We need the upright side of the robot's frame, 300 a year, half for the left and half for the right, where the running gear is mirrored. Datum: the floor at mid length and on the middle line.

- Its inner face stands 134 mm out, against a floor tub whose underside is 36 mm up as far as 195 mm fore and aft, and 128 mm up beyond.
- The deck's ledge rests at 215.75 mm; its M5 screws lie 124 mm out, and 100 mm out near the ends.
- The battery lifts out with its side 106 mm from the middle.
- A 60 mm wheel motor passes through at 90 mm height and swings 17.5 mm up and down, and some 5 mm fore and aft.
- The swing pivot is 155 mm ahead and 58 mm up. The spring's bracket, 58 mm ahead, pushes up with 230 N, 48 mm outboard.
- The end walls take M4 screws 114 mm out and 194 mm up, against faces at 367.6 mm.
- M5 screws hold the pivot's bearing, 26.5 mm fore and aft of the pivot, and the spring's bracket, 19 mm either side of its middle and 168 mm up.
- The swing's stop pin stands 58 mm behind and 90 mm up, on an M8 screw from inside.
- Two drivers hang outside the left wall, 145 and 241 mm behind, and the computer outside the right one, 193 mm behind. Their M4 screws lie 139 and 173 mm up, 38 mm either side of a driver's middle and 86 mm either side of the computer's.
- Cables need 30 mm holes 178 mm up: at mid length and 311 mm behind on the left, and 311 mm fore and aft on the right.
- Under the deck, the lamp's ring nut reaches 114 mm out on the right, 255 mm behind, and the stop button's 111 mm out on the left, 250 mm behind.

Dry indoor use.

The wall ties deck, floor and running gear together, and it is welded to the floor, so I take 3 mm S235, laser cut and folded three times.

The top folds inward into a flange that carries the deck. Its edge stops 110 mm from the middle, which leaves the battery 4 mm. It draws back to 118 mm beside the ring nuts, which leaves the lamp's 4 mm, and it widens near the ends for the screws at 100 mm. A narrow ear at each end runs on past the wall and turns in to meet the end wall.

The motor's window is 76 × 100 mm: the motor sweeps 95 mm in height, which leaves 3.6 mm above it and 1.2 mm below. Its corners have a 30 mm radius, like the motor.

Every hole off the middle is repeated fore and aft. The wall can then be turned end for end, and one piece serves both sides. Clinch nuts give the sheet its threads, because nobody can hold a loose nut inside the closed frame. Four more windows take out weight.

The model, in FreeCAD:

```python
"""Frame wall. The origin is on its outer face, 137.04 mm from the robot's middle line, at mid length and floor height.
Y looks up and Z inward; X looks ahead on the left wall and back on the right one."""

import math
import FreeCAD as App
import Part
from FreeCAD import Vector


def pairs(*points):
    """Each point and its twin across the middle."""
    return [(side * x, y) for x, y in points for side in (-1, 1)]


def corners(length, width, x=0, y=0):
    return [(x + a * length / 2, y + b * width / 2) for a in (-1, 1) for b in (-1, 1)]


THIN, SHEET, PLATE = 1.9, 3.04, 6.35
BEND = 2 * SHEET  # all bends have an inside radius of one thickness
CLEAR = {3: 3.4, 4: 4.5, 5: 5.5, 6: 6.6, 8: 9.0}
CLINCH_HOLE = {4: 5.4, 5: 6.4}
HALF_LENGTH = 370
DECK_Z = 224
LEDGE_Z = DECK_Z - PLATE
EAR_SCREW = (114, 194)
FRAME_HALF = 134
FLOOR_Z = 36
SHELF_Z = 128
RISER_Y = 195
FRAME_TOP = LEDGE_Z - THIN
SHIM = 0.5  # takes up the scatter between the folded frame and the welded shell
LIP_Y = HALF_LENGTH - THIN - SHIM
FRAME_END, FLANGE_EDGE, WIDE_EDGE, WIDE_FROM, NOTCH_EDGE, NOTCH_FROM = 335, 110, 90, 300, 118, 222
RAIL_HOLES = [(124, y) for y in (-210, -150, -80, 0, 80, 150, 210)] + [(100, -318), (100, 318)]
CASE_Z = 156
CASE_EAR = 13
CASE_ROWS = 34
DRIVER_SIZE = (64, 104, 33)
DRIVER_Y = (-145, -241)
PORT_D, PORT_Y, PORT_Z = 30, 311, 178  # cable holes in the frame's walls, at both ends and in the middle
WHEEL_D = 180
AXLE_Z = WHEEL_D / 2
PIVOT_AT = (155, 58)
PIVOT_BAR = 19.05
PIVOT_SCREWS = pairs((26.5, 0))
STOP_PIN_Y = -58
SPRING_Y = 58
SPRING_Z = 85
SPRING_LENGTH = 62
SEAT_FLANGE = 2
BRACKET_SCREWS = pairs((19, 19))
BRACKET_Z = SPRING_Z + SPRING_LENGTH + SEAT_FLANGE
UP = Vector(0, 0, 1)
BACK = Vector(0, -1, 0)


def outline(points, radius=0):
    """A closed outline; a point may name the radius of its own corner."""
    spots = [Vector(p[0], p[1], 0) for p in points]
    starts, ends, arcs = [], [], []
    for k, spot in enumerate(spots):
        corner = points[k][2] if len(points[k]) > 2 else radius
        if not corner:
            starts.append(spot)
            ends.append(spot)
            arcs.append(None)
            continue
        before = (spots[k - 1] - spot).normalize()
        after = (spots[(k + 1) % len(spots)] - spot).normalize()
        half = before.getAngle(after) / 2
        reach = corner / math.tan(half)
        start, end = spot + before * reach, spot + after * reach
        middle = spot + (before + after).normalize() * (corner / math.sin(half) - corner)
        starts.append(start)
        ends.append(end)
        arcs.append(Part.Arc(start, middle, end).toShape())
    edges = []
    for k, arc in enumerate(arcs):
        if arc:
            edges.append(arc)
        edges.append(Part.LineSegment(ends[k], starts[(k + 1) % len(starts)]).toShape())
    return Part.Face(Part.Wire(edges))


def at(points, z):
    return [(x, y, z) for x, y in points]


def rods(places, diameter, length, way=UP):
    return [Part.makeCylinder(diameter / 2, length, Vector(*place), way) for place in places]


def window(x, y, width, height, radius):
    a, b = width / 2, height / 2
    face = outline([(x - a, y - b), (x + a, y - b), (x + a, y + b), (x - a, y + b)], radius)
    return face.extrude(Vector(0, 0, SHEET))


def rail(bend, shift):
    """One half of the flange that carries the deck; shift less a place across the robot gives its place there."""
    return [(FRAME_END, bend), (FRAME_END, shift - WIDE_EDGE, 3), (WIDE_FROM, shift - WIDE_EDGE, 3), (WIDE_FROM - 28, shift - NOTCH_EDGE, 3),
            (NOTCH_FROM + 8, shift - NOTCH_EDGE, 3), (NOTCH_FROM, shift - FLANGE_EDGE, 3)]


def mirrored(points):
    """An outline that is symmetric about Y, from its right half."""
    return [*points, *[(-p[0], *p[1:]) for p in reversed(points)]]


def case_screws(size, y=0, z=0):
    """In the flanges of the computer or a driver."""
    return corners(size[0] + CASE_EAR - 1, CASE_ROWS, y, z)


def make_web():
    """Side of the frame, with the window in which the wheel motor swings; one piece serves both sides"""
    ear_z, ear = EAR_SCREW[1], LIP_Y - BEND
    web = outline(mirrored([(RISER_Y, FLOOR_Z, 3), (RISER_Y, SHELF_Z), (FRAME_END, SHELF_Z), (FRAME_END, ear_z - 11, 3), (ear, ear_z - 11),
                            (ear, ear_z + 10), (FRAME_END, ear_z + 10), (FRAME_END, FRAME_TOP - BEND)])).extrude(Vector(0, 0, SHEET))
    holes = [window(0, AXLE_Z + 1, 76, 100, 30)]
    for places, diameter in ((pairs((STOP_PIN_Y, AXLE_Z)), CLEAR[8]), (pairs(PIVOT_AT), PIVOT_BAR + 2), ([(0, PORT_Z), *pairs((PORT_Y, PORT_Z))], PORT_D)):
        holes += rods(at(places, 0), diameter, SHEET)
    for y, z, height in zip(DRIVER_Y, (141, 169), (106, 50)):
        holes += [window(*place, 54, height, 12) for place in pairs((y, z))]
    return web.cut(holes)


def make_flange():
    """The flange that carries the deck, with its bend."""
    y = FRAME_TOP - BEND
    section = Part.Face(Part.makePolygon([Vector(-FRAME_END, y, 0), Vector(FRAME_END, y, 0), Vector(FRAME_END, y, SHEET),
                                          Vector(-FRAME_END, y, SHEET), Vector(-FRAME_END, y, 0)]))
    bend = section.revolve(Vector(0, y, BEND), Vector(1, 0, 0), 90)
    flange = outline(mirrored(rail(BEND, FRAME_HALF + SHEET))).extrude(Vector(0, 0, SHEET))
    flange.Placement = App.Placement(Vector(0, FRAME_TOP, 0), App.Rotation(Vector(1, 0, 0), 90))
    return [bend, flange]


def make_ear(way):
    """The ear for the end wall at +X (way 1) or -X (way -1), with its bend."""
    x, low, high = way * (LIP_Y - BEND), EAR_SCREW[1] - 11, EAR_SCREW[1] + 10
    tip = FRAME_HALF + SHEET - EAR_SCREW[0] + 10
    section = Part.Face(Part.makePolygon([Vector(x, low, 0), Vector(x, high, 0), Vector(x, high, SHEET), Vector(x, low, SHEET), Vector(x, low, 0)]))
    bend = section.revolve(Vector(x, 0, BEND), Vector(0, -way, 0), 90)
    ear = outline([(BEND, low), (tip, low, 3), (tip, high, 3), (BEND, high)]).extrude(Vector(0, 0, way * SHEET))
    ear.Placement = App.Placement(Vector(way * LIP_Y, 0, 0), App.Rotation(Vector(0, 1, 0), -90))
    return [bend, ear]


part = make_web().multiFuse(make_flange() + make_ear(1) + make_ear(-1)).removeSplitter()

holes = rods([(y, FRAME_TOP, FRAME_HALF + SHEET - x) for x, y in RAIL_HOLES], CLINCH_HOLE[5], SHEET, BACK)
holes += rods(at(pairs(*[(SPRING_Y + y, BRACKET_Z + z) for y, z in BRACKET_SCREWS], *[(PIVOT_AT[0] + y, PIVOT_AT[1]) for y, _ in PIVOT_SCREWS]), 0), CLINCH_HOLE[5], SHEET)
holes += rods(at(pairs(*[place for y in DRIVER_Y for place in case_screws(DRIVER_SIZE, y, CASE_Z)]), 0), CLINCH_HOLE[4], SHEET)
for way in (1, -1):
    holes += rods([(way * LIP_Y, EAR_SCREW[1], FRAME_HALF + SHEET - EAR_SCREW[0])], CLINCH_HOLE[4], SHEET, Vector(-way, 0, 0))

result = part.cut(holes)
Part.show(result)
```
